The rear plate of a gauge movement locates two shafts and sits on the gauge's brass socket. Datum: pointer spindle axis, x toward the sector's arbor, seen from the dial.

- Spindle pivot at (0, 0) and arbor pivot at (25.85, 0), both 1.96 mm in diameter, 1.5 mm long, with 0.04 mm of play.
- Column tenons, 2.5 mm in diameter and made for 1 mm of plate, at (-13, -3) and (17.0, 7.8).
- M3 screws into the socket at (11.7, -18.7) and (18.7, -11.7).
- Socket locating holes, 2.5 mm in diameter and 1 mm deep, at (7.4, -7.4) and (18.0, -18.0).
- Toward those holes, a wall of the socket stands 30 mm from the datum. Elsewhere a tube curves round at 34 mm.
- The movement must return to the same place after removal.
- 50,000 a year.

Gear centres and position on the socket both affect the reading, so holes and locating features belong in one piece. It is stamped from 1 mm C260 brass. The two pivot holes are then reamed to 2.00 mm in one jig, which holds their 25.85 mm spacing.

The socket's holes are met by two pegs half-sheared from the plate itself, 2.45 mm in diameter and 0.6 mm high. They save two loose dowels and leave the screws only to clamp, so the screw holes can be an easy 3.4 mm.

The outline joins the outermost points and runs 4 mm outside their centres. That leaves at least 2.3 mm of metal round every hole, more than the plate's thickness, as piercing needs. It reaches 29.5 mm toward the socket's wall, a clearance of 0.5 mm.

CAD program (CadQuery, mm):

```python
"""Back plate."""

import math

import cadquery as cq

SWEEP = 270
REST = 221  # the stop pin holds the pointer here, just above true zero
MOVEMENT_SCREWS = [(side * 5, -21.5) for side in (-1, 1)]
PEGS = [(0, -10.5), (0, -25.5)]
PEG_D = 2.45
PEG_H = 0.6
PINION_TEETH = 14
WHEEL_TEETH = 158
CENTRES, MOVEMENT_ANGLE = 25.85, -45
OVERRUN = 30
BANK, BANK_R = 7, 11  # unlinked, the sector comes to rest on the second column, so far below zero
PLATE_T = 1
PLATE_EDGE = 4
PLATE_SCREW_HOLE = 3.4
HAIR_COLUMN = (-13, -3)
COLUMN_D = 4
TENON_HOLE = 2.6
PIVOT_HOLE = 2
SECTOR_ARM = 4.5


def polar(radius, angle):
    return cq.Vector(radius * math.cos(math.radians(angle)), radius * math.sin(math.radians(angle)))


TO_FULL_SCALE = REST - 90 + SWEEP / 2
TRAVEL = TO_FULL_SCALE + OVERRUN
RATIO = WHEEL_TEETH / PINION_TEETH
SWING = TRAVEL / RATIO
SECTOR_ANGLE = MOVEMENT_ANGLE + 180 - SWING / 2
BANKED = SECTOR_ANGLE - MOVEMENT_ANGLE - BANK
COLUMNS = [
    cq.Vector(HAIR_COLUMN),
    cq.Vector(CENTRES, 0) + polar(BANK_R, BANKED) + polar((SECTOR_ARM + COLUMN_D) / 2, BANKED - 90),
]


def on_plate(at):
    """A place on the dial, in the movement's own axes."""
    x, y = at
    return polar(math.hypot(x, y), math.degrees(math.atan2(y, x)) - MOVEMENT_ANGLE)


def back_plate_blank():
    screws = [on_plate(at) for at in MOVEMENT_SCREWS]
    blank = (
        cq.Workplane("XY")
        .polyline([COLUMNS[0], screws[0], on_plate(PEGS[1]), cq.Vector(CENTRES, 0), COLUMNS[1]])
        .close()
        .offset2D(PLATE_EDGE)
        .extrude(PLATE_T)
    )
    for d, places in ((PIVOT_HOLE, [(0, 0), (CENTRES, 0)]), (TENON_HOLE, COLUMNS), (PLATE_SCREW_HOLE, screws)):
        blank = blank.faces(">Z").workplane(origin=(0, 0, 0)).pushPoints(places).hole(d)
    return blank


pegs = [on_plate(at) for at in PEGS]  # half-sheared
result = (
    back_plate_blank()
    .union(cq.Workplane("XY").pushPoints(pegs).circle(PEG_D / 2).extrude(-PEG_H))
    .faces(">Z")
    .workplane(origin=(0, 0, 0))
    .pushPoints(pegs)
    .hole(PEG_D, PEG_H)
)
```
